We need the lift-off upper cover for the nose of a small aircraft's pod; 150 a year. Measure x forward and z up from the pod's parting plane.

- It meets the hull's rim at z = 0. The rim is 216 mm wide up to x = 410 and rounds off to x = 692.
- It meets the fixed deck at x = 155, where the arch is 216 mm wide and 120 mm high.
- Batteries and cables inside reach z = 45.
- A 3 mm rim and a 3 mm former get bonded inside its edges, with magnets and locating holes.
- Two spring latches sit inside, one a side, about 33 mm up. Their knobs are 3 mm high and 10 mm long, and slide from x = 206 to x = 230.

At 35 m/s the air sucks it outward with about 40 N (750 Pa × 0.10 m² × 0.5). It stands in sun and light rain.

The cover is a large, light dome under a mild load: 40 N over 0.1 m² is 400 Pa. ABS sheet formed over one plug suits it at 150 a year, and leaves a smooth outside for paint.

Forming needs a shape that lifts off its plug. The arch is widest at the parting, its sides lean in by 3°, and the nose rounds off without an undercut. The wall is 1.5 mm. The rim and former that get bonded in stiffen the open edges, so the shell needs no ribs or flange of its own.

Its lower edge stays 0.2 mm above the parting and its rear edge 0.4 mm ahead of x = 155, so that it drops on without rubbing.

A slot of 36 x 5.5 mm is routed in each side. The knob sweeps 24 mm and is 3 mm high, so it runs free even if the latch is bonded slightly out of place.

CAD program (CadQuery, mm):

```python
"""Hatch."""

import math
import cadquery as cq

PLAY = 0.2
POD_HALF, CROWN, POD_WALL, POD_DRAFT = 108, 120, 1.5, 3
HATCH_X = 155
NOSE_START = 410
NOSE_X = 692
CROWN_FULL, NOSE_FULL = 2.4, 2.15  # powers of the superellipses
LATCH_SHARE = 0.09
LATCH_SLOT = (204, 240)
SIDES = (1, -1)


def arch(x, half, high, full):
    """Half a superellipse across x, from the left side to the right, leaning in by the draft."""
    lean = math.tan(math.radians(POD_DRAFT)) * high
    turns = [k * math.pi / 400 for k in range(401)]
    rise = [abs(math.sin(t)) ** (2 / full) if 0 < k < 400 else 0 for k, t in enumerate(turns)]
    fine = [
        cq.Vector(x, (half - lean * r) * math.copysign(abs(math.cos(t)) ** (2 / full), math.cos(t)), high * r)
        for t, r in zip(turns, rise)
    ]
    run = [0]
    for a, b in zip(fine, fine[1:]):
        run.append(run[-1] + (b - a).Length)
    points = [fine[0]]
    for k in range(1, 16):
        s = run[-1] * k / 16
        i = sum(r <= s for r in run) - 1
        points.append(fine[i] + (fine[i + 1] - fine[i]) * ((s - run[i]) / (run[i + 1] - run[i])))
    points.append(fine[-1])
    ways = [cq.Vector(0, -lean, way * high).normalized() * (run[-1] / 16) for way in SIDES]
    return cq.Edge.makeSpline(points, tangents=ways, parameters=list(range(17)), scale=False)


def nose_share(x, inset=0.0):
    """The nose's section at x as a share of the barrel's."""
    return (1 - (max(x - NOSE_START, 0) / (NOSE_X - inset - NOSE_START)) ** NOSE_FULL) ** (1 / NOSE_FULL)


def pod_arch(x, inset=0.0):
    share = nose_share(x, inset)
    return arch(x, (POD_HALF - inset) * share, (CROWN - inset) * share, CROWN_FULL)


def closed(edge):
    return cq.Wire.assembleEdges([edge, cq.Edge.makeLine(edge.endPoint(), edge.startPoint())])


def pod_body(start, inset=0.0):
    """The upper half of the barrel from start, with the round nose."""
    rows = [NOSE_START + (NOSE_X - inset - NOSE_START) * math.sin(math.radians(a)) for a in range(0, 89, 8)]
    barrel = cq.Solid.extrudeLinear(closed(pod_arch(start, inset)), [], cq.Vector(NOSE_START - start, 0, 0))
    nose = cq.Solid.makeLoft([closed(pod_arch(x, inset)) for x in rows])
    return cq.Workplane(obj=barrel).union(cq.Workplane(obj=nose))


def latch_height():
    """The height of the latch, in the middle of the wall."""
    edge = pod_arch(0, POD_WALL)
    return round(edge.positionAt(LATCH_SHARE).z - edge.tangentAt(LATCH_SHARE).y * POD_WALL / 2, 1)


latch_slot = (
    cq.Workplane("XY")
    .box(LATCH_SLOT[1] - LATCH_SLOT[0], 2 * POD_HALF, 5.5)
    .edges("|Y")
    .fillet(2.5)
    .translate((sum(LATCH_SLOT) / 2, 0, latch_height()))
)

below = cq.Workplane("XY").box(1100, 400, 10 + PLAY, centered=False).translate((-300, -200, -10))

hatch = (
    pod_body(HATCH_X + 0.4)
    .cut(below)
    .cut(pod_body(HATCH_X - 1, POD_WALL))
    .cut(latch_slot)
)

result = hatch
```
